The legs of a machine's infeed bed stand on the upper flanges of a welded steel base, and this part is the seat between flange and leg. The flange is 100 mm wide and 8 mm thick. Each leg ends in a foot plate of 120 x 88 mm, 20 mm thick, centred across the flange, with two 11 mm holes 98 mm apart along it. M8 screws with washers come down through these. Shims, nominally 2 mm, go under the foot plate to set the bed's height, and the foot may shift 1.5 mm each way. The bed with its stock weighs about 210 kg on nine seats; allow 500 N on one. Nine are needed a year, in an indoor workshop.

The seat has to give the screws a sound thread and the shims a flat face. I saw it from S235 flat, 126 x 92 x 20 mm, drill and tap it, and weld it to the flange.

Tapping the flange itself would give only 8 mm of thread. Here an M8x35 screw, after a 1.6 mm washer, the 20 mm foot and a 2 mm shim, goes in 11.4 mm. The thread runs through all 20 mm, so with a thinner shim the screw still cannot bottom.

In width, 92 mm leaves 4 mm of flange on each side for the weld. The pad is 3 mm longer than the foot plate at each end, so the foot stays fully supported when it is shifted by 1.5 mm. The load of 500 N is trivial for a solid block; thread depth alone sets the thickness.

The model, in build123d:

```python
"""Post pad."""

from build123d import *

SHOE, SHOE_SCREW = (120, 92, 20), 49
PLANES = {"x": Plane.YZ, "y": Plane.XZ, "z": Plane.XY}
AXES = {"x": Vector(1, 0, 0), "y": Vector(0, 1, 0), "z": Vector(0, 0, 1)}
CUT, CENTRE = Mode.SUBTRACT, ((0, 0),)


def across(axis, level):
    return Plane(AXES[axis] * level, PLANES[axis].x_dir, PLANES[axis].z_dir)


def about(size, middle=0):
    return middle - size / 2, middle + size / 2


def block(x, y, z, r=0, axis="z", mode=Mode.ADD):
    """A block between three spans, with its edges along the axis rounded."""
    spans = {"x": x, "y": y, "z": z}
    span = spans.pop(axis)
    a, b = spans.values()
    with BuildSketch(across(axis, min(span))) as outline:
        with Locations((sum(a) / 2, sum(b) / 2)):
            Rectangle(abs(a[1] - a[0]), abs(b[1] - b[0]))
        if r:
            fillet(outline.vertices(), r)
    extrude(outline.sketch, abs(span[1] - span[0]), AXES[axis], mode=mode)


def rod(d, axis, span, at=CENTRE, mode=Mode.ADD):
    with BuildSketch(across(axis, min(span))) as circles:
        with Locations(*at):
            Circle(d / 2)
    extrude(circles.sketch, abs(span[1] - span[0]), AXES[axis], mode=mode)


def holes(d, axis, span, at=CENTRE):
    rod(d, axis, span, at, CUT)


with BuildPart() as part:
    block(about(SHOE[0] + 6), about(SHOE[1]), (0, SHOE[2]), r=3)
    holes(8, "z", (0, SHOE[2]), [(-SHOE_SCREW, 0), (SHOE_SCREW, 0)])

result = part.part
```
